This contact takes 32 A from the handle-end cap of a fuse to a wire terminal. Datum: pole's middle, back of housing; y along, z up, in mm. The cap is 10.3 across and 9.5 long, centred at (y, z) (-11.3, 37.0), on an axis that rises 10° toward -y. It arrives from above, sliding toward +y as it comes, and should be held down once home. The side walls are 14 apart, sunk 0.8 more beside the cap.

At the terminal, a steel cage 9.4 wide inside and 7.8 long is centred on y -31. Its M5 screw presses down on this contact, which presses on the wire; the underside there must be at z 22.5, and up to 0.9 of thickness fits. A housing wall between cap and cage, from y -25.4 to -26.7, has a slot for the contact at that height. A separate steel spring squeezes the contact on the cap from outside, up to 5 wide. The air reaches 70 °C. We need 400,000 a year.

Low loss comes first, and the separate spring supplies the grip, so the contact is ETP copper, plated with silver. A progressive die makes it from 0.8 mm strip, with inside bends of one thickness.

The tail is 8.6 mm wide, which slides into the 9.4 mm cage and gives 32 / 6.9 = 4.6 A/mm². From the clip it runs along the fuse's slope, turns level, drops, and goes out flat under the screw.

The clip is a U with jaws 5.6 mm wide and 10.3 apart. Each jaw carries half the current through 4.5 mm², or 3.6 A/mm². Above the cap's middle the jaws close in by 4° over 1.45 mm, so the cap has to spread them to get out. Their ends then flare 16° to lead it in.

CAD program (build123d, mm):

```python
"""Upper contact."""

from math import cos, radians, sin, tan
from build123d import *

PLAY = 0.2
RIB = 1.3
CAP_D = 10.3
FUSE_AT, FUSE_SLOPE = (2.7, 34.5), 10  # (y, z) of the fuse's middle, and the degrees by which it falls toward +y
FUSE = Location(FUSE_AT, -FUSE_SLOPE)
SCREW_Y = 31
CAGE_T = 1.6
CAGE_L = 7.8
CAGE_Z = 15.4
WIRE_ROOM = 5.5
SHAFT_Y = SCREW_Y - CAGE_L / 2 - 2 * PLAY
STRIP_T, STRIP_W, STRIP_R = 0.8, 8.6, 0.8
JAW_W = 5.6
FLARE_L = 1.4
FLARE = 16
LIP_L, LIP_ANGLE = 1.45, 4  # the upper jaws close in over the cap's middle and hold it home
CLAMP_T = 0.5
TAIL_Z = CAGE_Z + CAGE_T + WIRE_ROOM + STRIP_T / 2
RISER_Y = SHAFT_Y - RIB - CLAMP_T - STRIP_T / 2 - PLAY
UPPER_U = -16
UPPER_V = -8
KNEE_U = -20


def on_fuse(u, v):
    """The (y, z) of a point u along the fuse and v above its axis."""
    return tuple((FUSE * Pos(u, v)).position)[:2]


def toward(start, length, angle):
    """The point that lies length from start, at angle from the first axis."""
    return start[0] + length * cos(radians(angle)), start[1] + length * sin(radians(angle))


def bent(path, thickness, radius):
    """The section of a strip that is bent along its middle line, in the open sketch."""
    with BuildSketch() as shape:
        with BuildLine():
            FilletPolyline(*path, radius=radius + thickness / 2) if path[2:] else Line(*path)
        trace(line_width=thickness)
    add(shape.sketch)


def both_ways(path):
    """A path from the middle outward, with its mirror image."""
    return [(-a, *rest) for a, *rest in reversed(path)] + path


UPPER_SEAT = Pos(0, *on_fuse(UPPER_U, UPPER_V)) * Rot(X=-FUSE_SLOPE)
JAW_X = (CAP_D + STRIP_T) / 2
CRADLE = (JAW_X, JAW_X * tan(radians(LIP_ANGLE / 2)) - UPPER_V)
LIP = toward(CRADLE, LIP_L, 90 + LIP_ANGLE)
UPPER_JAW = [(JAW_X, 0), CRADLE, LIP, toward(LIP, FLARE_L, 90 - FLARE)]
KNEE, TAIL_END = on_fuse(KNEE_U, UPPER_V), SCREW_Y + CAGE_L / 2
UPPER_PATH = [on_fuse(UPPER_U, UPPER_V), KNEE, (-RISER_Y, KNEE[1]), (-RISER_Y, TAIL_Z), (-TAIL_END, TAIL_Z)]
jaw = UPPER_JAW
path = UPPER_PATH
seat = UPPER_SEAT

with BuildPart() as contact:
    with BuildSketch(Plane(seat * Plane.XZ.location)):
        bent(both_ways(jaw), STRIP_T, STRIP_R)
    extrude(amount=JAW_W / 2, both=True)
    with BuildSketch(Plane.YZ):
        bent(path, STRIP_T, STRIP_R)
    extrude(amount=STRIP_W / 2, both=True)

result = contact.part
```
